This is the fixed outer ring of the steering bearing on a robot's drive wheel module. Heights are measured down from its top face, which bolts to the vehicle's deck by eight M8 screws from above on a 168 mm circle.

- Balls: one four-point-contact row, 44 of 6 mm, on a 140 mm circle, 9.7 down. The inner ring is 139 outside and carries two lip seals that rub on your bore.
- Steering pinion: 22 teeth, module 2, 20°, shift +0.75, on 125 mm centres, teeth from 6 to 16 down. The ratio is 100/22. An encoder pinion with the same teeth runs from 7.5 to 14 down.
- A steel cam is held under the ring by four M4 screws on a 176 mm circle, at 12° and 32° either side of the rear. Its ends are the steering's end stops, and take 1.9 kN from a stalled drive.
- A plate turns 21.5 down.

Loads: 4.9 kN thrust, 300 Nm of tilt, 2 kN at the teeth. Indoor dust. 400 a year.

One piece does three jobs: mounting flange, bearing race and gear. I make it from 42CrMo4, because the raceway has to be hardened and the core must still hold threads. It is turned and hobbed, then the raceway is hardened and ground.

The ratio fixes 100 teeth. With module 2 the plain centre distance is 122 mm; a shift of 0.75 on each gear raises it to 124.8, which leaves some backlash at 125. The tips come to 207 mm.

The teeth are 11.5 mm high, from 3.5 to 15 down, and overlap the steering pinion over 9 mm. Above and below them the ring drops to 190 mm, under the 198 mm tooth root, so the hob runs out freely.

The raceway is a gothic arch of 3.175 mm radius, which gives each 6 mm ball four contact points. The bore is 141 mm, 1 mm clear of the inner ring all round.

Eight M8 threads run right through the 16.5 mm height. The cam's four M4 threads are blind, 8 mm deep, and lie between them.

The part in build123d (millimetres):

```python
"""Ring gear. Origin: the middle of its underside; the top face is z = 16.5 and the rear is +y. TOP_Z, RING_Z and RACE_Z are heights above the floor."""

from math import acos, cos, degrees, hypot, pi, radians, sin, sqrt, tan
from build123d import *

PITCH = {2.5: 0.45, 3: 0.5, 4: 0.7, 5: 0.8, 6: 1, 8: 1.25, 10: 1.5}
TAP_DRILL = {2.5: 2.05, 3: 2.5, 4: 3.3, 5: 4.2, 6: 5, 8: 6.8, 10: 8.5}
RUN_OUT = 2.5  # pitches drilled beyond a blind thread
LEAD = 0.5  # lead-in chamfer
PRESSURE_ANGLE = 20
TOP_Z = 210  # chassis face


def polar(r, angle):
    return (r * cos(radians(angle)), r * sin(radians(angle)))


def circle_of(d, angles, centre=(0, 0)):
    return [(centre[0] + x, centre[1] + y) for x, y in (polar(d / 2, a) for a in angles)]


def spaced(count, start=0):
    return [start + k * 360 / count for k in range(count)]


def tip_d(gear):
    return gear["module"] * (gear["teeth"] + 2 + 2 * gear["shift"])


RING_TEETH = dict(module=2, teeth=100, shift=0.75, backlash=0.05)
RING_H, RING_LAND_D, RING_TEETH_Z = 16.5, 190, (1.5, 13)
RING_Z = TOP_Z - RING_H
CHASSIS_HOLES = circle_of(168, spaced(8))  # M8
RACE_D, RACE_GAP, RACE_Z, RACE_R, RACE_PLAY = 140, 1, TOP_Z - 9.7, 3.175, 0.015  # gothic arch
BALL_D = 6
RING = (
    [(RING_LAND_D, 0, LEAD), (RING_LAND_D, RING_TEETH_Z[0]), (tip_d(RING_TEETH), RING_TEETH_Z[0], LEAD),
     (tip_d(RING_TEETH), RING_TEETH_Z[1], 1.2), (RING_LAND_D, RING_TEETH_Z[1]), (RING_LAND_D, RING_H, LEAD)],
    [(RACE_D + RACE_GAP, 0, LEAD), (RACE_D + RACE_GAP, RING_H, LEAD)])
STRIKER_SCREWS, STRIKER_THREAD = circle_of(176, (58, 78, 102, 122)), 8


def chamfered(points):
    """A closed half section as (radius, height), with its chamfers cut."""
    flat = [Vector(p[0] / 2, p[1]) for p in points]
    out = []
    for k, point in enumerate(points):
        near = (flat[k - 1], flat[(k + 1) % len(flat)])
        cut = [flat[k] + (n - flat[k]).normalized() * point[2] for n in near] if len(point) > 2 else [flat[k]]
        out += [(v.X, v.Y) for v in cut if not out or hypot(v.X - out[-1][0], v.Y - out[-1][1]) > 1e-6]
    return out


def closed(outside, bore):
    """Outside and bore of a turned piece as one outline; where there is no bore, it closes on the axis."""
    bottom = [(0, outside[0][1])] if not bore or bore[0][0] == 0 else []
    return chamfered([*outside, *(bore[::-1] or [(0, outside[-1][1])]), *bottom])


def half_section(outside, bore=()):
    return Face(Wire.make_polygon([(r, 0, z) for r, z in closed(outside, bore)]))


def flank(module, teeth, shift, backlash, radius):
    """Half the angle that an involute tooth spans at this radius."""
    alpha = radians(PRESSURE_ANGLE)
    roll = acos(min(1, module * teeth / 2 * cos(alpha) / radius))
    half = (pi / 2 + 2 * shift * tan(alpha) - backlash / module) / teeth
    return degrees(half + tan(alpha) - alpha - tan(roll) + roll)


def gear_face(gear, z, root_d=None, top_d=None):
    """The outline of a spur gear at height z, with a tooth on +x."""
    root = (root_d or tip_d(gear) - 4.5 * gear["module"]) / 2
    tip = (top_d or tip_d(gear) + 0.02) / 2
    foot = max(root, gear["module"] * gear["teeth"] / 2 * cos(radians(PRESSURE_ANGLE)))
    step, edges = 360 / gear["teeth"], []

    def at(radius, middle, side):
        return (*polar(radius, middle + side * flank(**gear, radius=radius)), z)

    for middle in spaced(gear["teeth"]):
        for side in (-1, 1):
            edges.append(Edge.make_three_point_arc(*(at(r, middle, side) for r in (foot, (foot + tip) / 2, tip))))
            if foot > root:
                edges.append(Edge.make_line(at(root, middle, side), at(foot, middle, side)))
        edges.append(Edge.make_three_point_arc(at(tip, middle, -1), (*polar(tip, middle), z), at(tip, middle, 1)))
        edges.append(Edge.make_line(at(root, middle, 1), at(root, middle + step, -1)))
    return Face(Wire.combine(edges)[0])


def cut_teeth(gear, z0, z1):
    gaps = Face(Wire.make_circle(tip_d(gear) / 2 + 1, Plane.XY.offset(z0))) - gear_face(gear, z0)
    extrude(gaps, z1 - z0, dir=(0, 0, 1), mode=Mode.SUBTRACT)


def on_top(points, z):
    return Locations(*[Pos(x, y, z) for x, y in points])


def from_below(points, z):
    return Locations(*[Pos(x, y, z) * Rot(180, 0, 0) for x, y in points])


def hole(d, depth):
    Cylinder(d / 2, depth, align=(Align.CENTER, Align.CENTER, Align.MAX), mode=Mode.SUBTRACT)


def blind_thread(m, depth):
    hole(m, depth)
    hole(TAP_DRILL[m], depth + RUN_OUT * PITCH[m])


def raceway(side, z):
    """Points of the gothic arch in the outer (1) or inner (-1) ring: its lower edge, flank, root, flank and upper edge, as (radius, height)."""
    off = (RACE_R - BALL_D / 2 - RACE_PLAY) / sqrt(2)
    reach = sqrt(RACE_R**2 - off**2) - off
    touch = (BALL_D / 2 + RACE_PLAY) / sqrt(2)
    return [(RACE_D / 2 + side * r, z + h) for r, h in ((0, -reach), (touch, -touch), (reach, 0), (touch, touch), (0, reach))]


def cut_raceway(side, z):
    points = raceway(side, z)
    with BuildSketch(Plane.XZ) as arch:
        with BuildLine():
            ThreePointArc(*points[:3])
            ThreePointArc(*points[2:])
            Line(points[-1], points[0])
        make_face()
    revolve(arch.sketch, Axis.Z, mode=Mode.SUBTRACT)


with BuildPart() as part:
    revolve(half_section(*RING), Axis.Z)
    cut_raceway(1, RACE_Z - RING_Z)
    with on_top(CHASSIS_HOLES, RING_H):
        hole(8, RING_H)
    with from_below(STRIKER_SCREWS, 0):
        blind_thread(4, STRIKER_THREAD)
    cut_teeth(RING_TEETH, 0, RING_H)

result = part.part
```
